We need the second reduction gear of a small wheel drive, 100,000 a year. It turns at about 660 rpm on a fixed 2 mm steel pin, in grease, and passes 0.09 N m when the robot climbs a step.

Take the outboard end of the gear space as zero and measure inward. The opposite thrust face is at 9.6 mm. Both thrust faces are bosses 5 mm across, which stand at least 1 mm proud of the walls. An acetal pinion of module 0.7 with 12 teeth drives you from 15.05 mm away; it lies between 0.2 and 5.4 mm. You drive an acetal wheel of module 0.8 with 33 teeth, 18 mm away, which lies between 5.4 and 9.4 mm.

In that inner zone another wheel passes 6.2 mm from your axis, so stay inside that. All pinions in this train have a profile shift of +0.3 and all wheels -0.3, at a pressure angle of 20 degrees.

The centre distances settle the teeth. At module 0.7, 15.05 mm means 43 teeth in the pair, so my wheel has 31. At module 0.8, 18 mm means 45, so my pinion has 12. Its tip radius is 0.8 × (6 + 1.3) = 5.84 mm, which clears the passing wheel by 0.36 mm. The +0.3 shift also keeps 12 teeth from being undercut.

Both neighbours are acetal, so I mould this one in nylon; unlike plastics wear less on each other. At the peak the pinion carries 0.09 N m / 4.8 mm = 19 N over 4 mm of face, about 20 MPa at the root.

The wheel is 4.8 mm wide and the whole gear 9.2 mm, which leaves 0.4 mm of end play. I core the wheel out to a 2 mm web so that it cools evenly and stays round. The 2.2 mm bore has a lead-in at each end. The mould's gate has its own small lobe beside the hub, off the thrust face.

CAD program (FreeCAD, mm):

```python
"""Second gear. z runs inward from its outboard face, which lies 0.2 mm inward of the brief's zero."""

import math
import FreeCAD as App
import Part
from FreeCAD import Vector


def polar(r, angle):
    return Vector(r * math.cos(math.radians(angle)), r * math.sin(math.radians(angle)), 0)


THIN = 2.0
GATE_LOBE = (3, 1)  # on a gear's hub: across, and its middle beyond the hub; it keeps the gate off the thrust face
GEAR_STACK = 9.2
WHEEL_STAGES = [(0.5, 12, 34, 84), (0.7, 12, 31, -20), (0.8, 12, 33, 45), (0.8, 12, 36, -8)]  # module, pinion, wheel, bearing of the pinion from the wheel
SHIFT = 0.3


def teeth(module, count, shift):
    """An involute gear of 20 degrees with a tooth on +x, thinned for moulded backlash."""
    pitch, pressure = module * count / 2, math.radians(20)
    base, root, tip = pitch * math.cos(pressure), pitch + module * (shift - 1.25), pitch + module * (shift + 1)
    involute = lambda a: math.tan(a) - a
    half = lambda r: math.degrees((math.pi / 2 + 2 * shift * math.tan(pressure) - 0.09) / count + involute(pressure) - involute(math.acos(min(base / r, 1))))
    foot, edges = max(base, root), []
    flank = (foot, (foot + tip) / 2, tip)
    line = lambda a, b: Part.LineSegment(a, b).toShape()
    for k in range(count):
        at, following = 360 * k / count, 360 * (k + 1) / count
        rise = [line(polar(root, at - half(foot)), polar(foot, at - half(foot)))] if foot > root else []
        fall = [line(polar(foot, at + half(foot)), polar(root, at + half(foot)))] if foot > root else []
        edges += [*rise, Part.Arc(*(polar(r, at - half(r)) for r in flank)).toShape(), line(polar(tip, at - half(tip)), polar(tip, at + half(tip)))]
        edges += [Part.Arc(*(polar(r, at + half(r)) for r in flank[::-1])).toShape(), *fall,
            line(polar(root, at + half(foot)), polar(root, following - half(foot)))]
    return Part.Face(Part.Wire(edges))


def socket(body, d, height, lead):
    """A bore right through, with a lead-in chamfer at each mouth."""
    r = d / 2
    wide = r + lead * math.tan(math.radians(40))
    body = body.cut(Part.makeCylinder(r, height))
    body = body.cut(Part.makeCone(wide, r, lead))
    return body.cut(Part.makeCone(r, wide, lead, Vector(0, 0, height - lead)))


GEAR_HUB = 6


def gear_gate(hub):
    return Vector(-hub / 2 - GATE_LOBE[1], 0, 0)


def wheel_blank(stage, width, hub):
    module, _, count, _ = stage
    blank = teeth(module, count, -SHIFT).extrude(Vector(0, 0, width))
    depth = width - THIN
    pocket = Part.makeCylinder((module * (count - 3.1) - 2.8) / 2, depth)
    pocket = pocket.cut(Part.makeCylinder(hub / 2, depth))
    pocket = pocket.cut(Part.makeCylinder(GATE_LOBE[0] / 2, depth, gear_gate(hub)))
    return blank.cut(pocket)


def compound_gear(wheel, pinion, width, height):
    gear = wheel_blank(wheel, width, GEAR_HUB)
    small = teeth(pinion[0], pinion[1], SHIFT).extrude(Vector(0, 0, height - width))
    small.translate(Vector(0, 0, width))
    gear = gear.fuse(small).removeSplitter()
    return socket(gear, 2.2, height, lead=0.3)


result = compound_gear(*WHEEL_STAGES[1:3], 4.8, GEAR_STACK)
Part.show(result)
```
